Each corner of a weighing base has a flat load cell, and I need the piece that keeps it in place. Datum: the centre of the cell's upper face.

The cell's frame is 34 mm square, 2.5 mm thick and 4 mm wide all round. Its inner beam flexes and carries potting 1.2 mm high; nothing may touch either. The frame lies on a curb 33.6 mm square. The base floor has two 7 mm bosses with pilot holes for 3.5 mm screws at x ±26, level with the cell's upper face.

The foot below pushes the cell upward with up to 140 N, and all of that passes through your part into the floor. Indoor use, some damp. Quantity: 120,000 a year.

The foot lifts the cell off its curb, so this is a loaded clamp. Two screws at x ±26 each hold 70 N.

I mould it in ABS as a 3 mm plate with a 27.3 mm square window. It presses on the outer 3.3 mm of the frame and leaves the beam and its potting free. A skirt round a 34.3 mm pocket locates the cell sideways and ends 0.3 mm short of its underside.

The weak sections are the two bands beside the window, halfway between the screws. Each carries about 500 N mm. A rib on each band, 4 mm high, together with the skirt gives a section modulus of about 27 mm³, so the stress is near 20 MPa. The plate narrows toward the screws, where the bending fades. The mould parts at the face that bears on the cell.

The model, in CadQuery:

```python
"""Cell holder."""

from math import radians, tan
import cadquery as cq

DRAFT = 1
RIB_DRAFT = 0.5
SCREW_HOLE_D = 3.9
CELL_T = 2.5
CELL_POCKET = 34.3
HOLDER, HOLDER_SCREW_X = 3, 26


def slope(angle):
    return tan(radians(angle))


def pad(width, depth, z0, z1, r=0, draft=DRAFT):
    """A block with corners of radius r that narrows from z0 to z1."""
    sections = []
    for z, less in ((z0, 0), (z1, abs(z1 - z0) * slope(draft))):
        section = cq.Sketch().rect(width - 2 * less, depth - 2 * less)
        if r:
            section = section.vertices().fillet(r - less).reset()
        sections.append(section.moved(cq.Location(cq.Vector(0, 0, z))))
    return cq.Workplane("XY").placeSketch(*sections).loft(ruled=True)


# clamps a load cell's frame to the base floor
half = CELL_POCKET / 2
right = [(half + 3, -half - 2.2), (HOLDER_SCREW_X + 5.5, -6), (HOLDER_SCREW_X + 5.5, 6), (half + 3, half + 2.2)]
holder = (
    cq.Workplane("XY")
    .polyline(right + [(-x, -y) for x, y in right])
    .close()
    .extrude(HOLDER)
    .edges("|Z and (>X or <X)")
    .fillet(4)
    .edges("|Z and (>Y or <Y)")
    .fillet(3)
    .faces(">Z")
    .workplane(origin=(0, 0, HOLDER))
    .pushPoints([(-HOLDER_SCREW_X, 0), (HOLDER_SCREW_X, 0)])
    .hole(SCREW_HOLE_D)
)

frame = 2 * (half + 1.9)
holder = holder.union(pad(frame, frame, 0, -CELL_T + 0.3, 3))
holder = holder.cut(pad(CELL_POCKET, CELL_POCKET, 0, -CELL_T, 1.5, -DRAFT))
window = 2 * (half - 3.5)
holder = holder.cut(pad(window, window, 0, HOLDER, 2, -DRAFT))  # the cell's beam flexes in here

# walls that thicken from tip to root
rib = pad(CELL_POCKET, 1.8, HOLDER + 4, HOLDER - 1, draft=-RIB_DRAFT)
for y in (-half, half):
    holder = holder.union(rib.translate((0, y, 0)))

result = holder
```
